One elastic part has two jobs in a compressed-air socket: it is the seat of the shut-off valve, and it seals the screwed joint of the housing. Positions are rearwards from its front face, which lies on a flat steel flange.

- A steel boss, 11 mm across, passes through it and ends at 2.1.
- The valve's flat head, 12.8 across, comes from behind and stops on that boss. At low pressure only an 11 N spring closes it.
- The housing's rear half ends in a flat ring, 15.2 to 16.7 across, that comes to rest at 2.0.
- The surrounding bore is 17.3.
- Air up to 17.2 bar, 0 to 65 °C, with water and oil mist.
- Yearly: 100,000.

Oil mist and 65 °C point to nitrile, here 70 Shore A. A washer with a shaped rear face is compression moulded, parted at the plain front face so that no flash reaches the sealing edges.

It is 2.5 mm thick. The rim, 15 to 17 mm across, is squeezed from 2.5 to 2.0 mm, or 20%. The bead, 11.8 mm across, stands 0.4 mm beyond the boss, so it yields by 16% before metal stops the valve's head.

The bead's flat is only 0.3 mm wide, about 11 mm² in all. The spring's 11 N therefore presses on it with 1 MPa even without help from the air.

Rubber changes shape, not volume. A groove 0.8 mm deep between bead and rim holds about 34 mm³; the two displace roughly 32 mm³ when squeezed. Its flanks slope at 30°, which also lets it leave the mould.

The model, in CadQuery:

```python
"""Seal."""

from math import radians, tan
import cadquery as cq

SLOPE = tan(radians(30))
BOSS_D = 11
BOSS_L = 2.1
SEAL_D = 17
SEAL_L = 2.5
BEAD_D, BEAD_FLAT, SEAL_GROOVE_DEPTH = 11.8, 0.3, 0.8
VALVE_BORE = 15
SEAL_OUTSIDE = [(SEAL_D, 0), (SEAL_D, -SEAL_L)]
GROOVE_FLANK, GROOVE_Z = SEAL_GROOVE_DEPTH * SLOPE, SEAL_GROOVE_DEPTH - SEAL_L
SEAL_INSIDE = [
    (BOSS_D, 0), (BOSS_D, -BOSS_L), (BEAD_D - BEAD_FLAT, -SEAL_L), (BEAD_D + BEAD_FLAT, -SEAL_L),
    (BEAD_D + BEAD_FLAT + 2 * GROOVE_FLANK, GROOVE_Z), (VALVE_BORE - 2 * GROOVE_FLANK, GROOVE_Z), (VALVE_BORE, -SEAL_L)]

seal = (
    cq.Workplane("XZ")
    .polyline([(d / 2, z) for d, z in SEAL_INSIDE + SEAL_OUTSIDE[::-1]])
    .close()
    .revolve(360, (0, 0, 0), (0, 1, 0))
)

result = seal
```
